Strain relief for the two leads of an engine-mounted actuator. A tug of 30 N, straight away from the body, must not reach the splices inside.

Positions are from the actuator's axis and the body's flat rear face:

- Fixing: one M2 screw with a 4 mm head, 12.7 mm to the left, seen from the front, and 29.8 up.
- Leads: two, 1.6 mm each, in a soft liner 4.4 mm across. They must run sideways, 37 mm up and 9.5 behind the face.
- A round cover, 60 mm across, stands on the axis beside the screw. The clip must not turn about its single screw.
- Reach: no more than 45 mm up.
- Oil, spray, constant shaking, -40 to +110 °C.
- 1,200 a year.

One strip can do everything: a foot under the screw, a leg standing back from the face, and a curl round the liner. Stainless 304 bends well and needs no plating. The strip is laser cut, 1 mm thick and 7.5 wide, then bent.

The curl is 4.2 mm inside and closes through 300°, so it squeezes the 4.4 mm liner and grips both leads. Its outside reaches 40.1 mm up.

The foot's heel is cut on a slant, square to the line from axis to screw, and ends 2.1 mm from the screw. That puts it 0.3 mm from the cover, which stops it from turning more than about 8° either way, or 1 mm at the leads. Within that play the screw's grip holds it: 300 N of clamping, at a friction of 0.15 and 1.5 mm from the screw's axis, resists 68 N·mm, or 9 N sideways at the leads. The clip and the leads in it weigh only a few grams, and the tug pulls along the screw. Thread locker keeps the screw tight against the shaking.

A 30 N tug acts 5.2 mm beyond the screw head's edge: 156 N·mm on a 7.5 x 1 mm section is 125 MPa, below the roughly 205 MPa at which 304 yields. Levering on the heel, the screw sees about 130 N. How well the liner holds the leads is to be tested.

The part in CadQuery (millimetres):

```python
"""Lead clip. A foot under the screw, a leg, and a curl closed on the liner round both leads.

The origin is on the screw's axis, in the body's rear face. X points up, and -Z away from the body.
"""

import cadquery as cq
from math import cos, radians, sin

LEAD_D = 1.6
CLIP_ANGLE = 113
CLIP_T = 1
CLIP_W = 7.5
CLIP_HEEL, CLIP_TOE, CLIP_DROP, CLIP_CURL, CLIP_HOLE = 2.1, 3.1, 9.5, 300, 2.2  # the cover stops the slanted heel from turning
CLIP_SLANT = CLIP_ANGLE - 90
LINER_WALL = 0.6
LINER_SQUEEZE = 0.1
CURL_R = LEAD_D + LINER_WALL - LINER_SQUEEZE

leg = CLIP_TOE + 2 * CLIP_T  # the leg's face on the curl's side


def curl(r, turn):
    """A point on the curl, at radius r, after a turn in degrees from the leg."""
    a = radians(180 + turn)
    return leg + CURL_R + r * cos(a), -CLIP_DROP + r * sin(a)


clip = (
    cq.Workplane("XZ")
    .moveTo(-CLIP_W, 0)
    .lineTo(CLIP_TOE, 0)
    .tangentArcPoint((leg, -2 * CLIP_T), relative=False)
    .lineTo(leg, -CLIP_DROP)
    .threePointArc(curl(CURL_R, CLIP_CURL / 2), curl(CURL_R, CLIP_CURL))
    .lineTo(*curl(CURL_R + CLIP_T, CLIP_CURL))
    .threePointArc(curl(CURL_R + CLIP_T, CLIP_CURL / 2), (leg - CLIP_T, -CLIP_DROP))
    .lineTo(leg - CLIP_T, -2 * CLIP_T)
    .tangentArcPoint((CLIP_TOE, -CLIP_T), relative=False)
    .lineTo(-CLIP_W, -CLIP_T)
    .close()
    .extrude(CLIP_W / 2, both=True)
)
slant = (
    cq.Workplane("XY")
    .box(2 * CLIP_W, 2 * CLIP_W, 4 * CLIP_T)
    .translate((-CLIP_HEEL - CLIP_W, 0, 0))
    .rotate((0, 0, 0), (0, 0, 1), CLIP_SLANT)
)
hole = cq.Workplane("XY").circle(CLIP_HOLE / 2).extrude(2 * CLIP_T, both=True)

result = clip.cut(slant).cut(hole)
```
